What holds a toy's head on its neck is one pin, and a child will lean on it. Distances are from the neck's middle plane, left positive.

The neck fills -7 to +7. Its bore is 3.2 in the middle and 3.3 at its ends, and it turns on the pin through 129°. The head has hollow lugs of ABS, bored 2.98. The left one has walls at 7.2 to 8.6 and 12.4 to 13.3, the right one a wall at -7.1 to -8.5, with free space behind it to -12. The pin goes in from the left, where a pocket 5.4 across opens outside 13.3.

When the head is forced against its stops the neck pulls on the pin with about 150 N. The pin must not creep out. Dry, indoor use; 100,000 a year.

The neck's bore is tightest in the middle, so the worst case is all 150 N there, between lug walls 15.7 apart from middle to middle. That bends the pin with 150 x 15.7 / 4 = 589 N·mm. At 3 mm across the stress is about 220 MPa. Bolt steel tempered to 28 HRC yields at roughly three times that, so the pin stays straight and the hinge free.

A headed pin suits the number and needs hardly any cutting. Its shank is 23 long. From its seat at 13.3 it reaches to -9.7, which is 1.2 past the right wall, so the 0.3 chamfer at its tip lies outside the bearing length. The head, 5 across and 1 thick, fits the pocket and stops the pin at the right depth.

The lugs' bores are 0.02 under the shank. That alone won't keep the pin from creeping, since ABS relaxes; it takes a knurl that bites into the left lug. So the shank has a straight knurl, rolled to 3.2 over the crests, from under the head to 7.8. It is 0.22 over the bores, grips both left walls and stays 0.8 clear of the neck. Nickel plating keeps it clean.

The model, in CadQuery:

```python
"""Hinge pin. z = 0 is its tip, which lies at -9.7 from the neck's middle plane; z points left, toward the pin's head."""

import cadquery as cq

HINGE_PIN_D = 3
HINGE_PIN_L = 23
HINGE_PIN_HEAD = 5
KNURL_D, KNURL_Z = 3.2, 17.5  # over its crests, and where it starts: 7.8 from the neck's middle plane
KNURL_GROOVES, KNURL_DEPTH = 20, 0.2


def turned(corners):
    """Feature: a profile (r, z) revolved about z."""
    return cq.Workplane("XZ").polyline(corners).close().revolve(360, (0, 0, 0), (0, 1, 0))


def shaft_profile(*steps):
    """A stepped shaft along z from 0, chamfered at both ends; each step is a diameter and the z at which it ends."""
    (first, _), (last, length) = steps[0], steps[-1]
    shoulders = [(d / 2, z) for (before, z), (after, _) in zip(steps, steps[1:]) for d in (before, after)]
    return [(0, 0), (first / 2 - 0.3, 0), (first / 2, 0.3), *shoulders, (last / 2, length - 0.3), (last / 2 - 0.3, length), (0, length)]


HINGE_PIN = [(HINGE_PIN_D, KNURL_Z), (KNURL_D, HINGE_PIN_L), (HINGE_PIN_HEAD, HINGE_PIN_L + 1)]

groove = (
    cq.Workplane("XY")
    .polyline([(0, 0), (0.25, -0.25), (0.25, 0.25)])
    .close()
    .extrude(HINGE_PIN_L - KNURL_Z)
    .val()
)
grooves = (
    cq.Workplane("XY")
    .workplane(offset=KNURL_Z)
    .polarArray(KNURL_D / 2 - KNURL_DEPTH, 0, 360, KNURL_GROOVES)
    .eachpoint(lambda loc: groove.moved(loc), True)
)

result = turned(shaft_profile(*HINGE_PIN)).cut(grooves)  # straight knurl that bites into the left lug
```
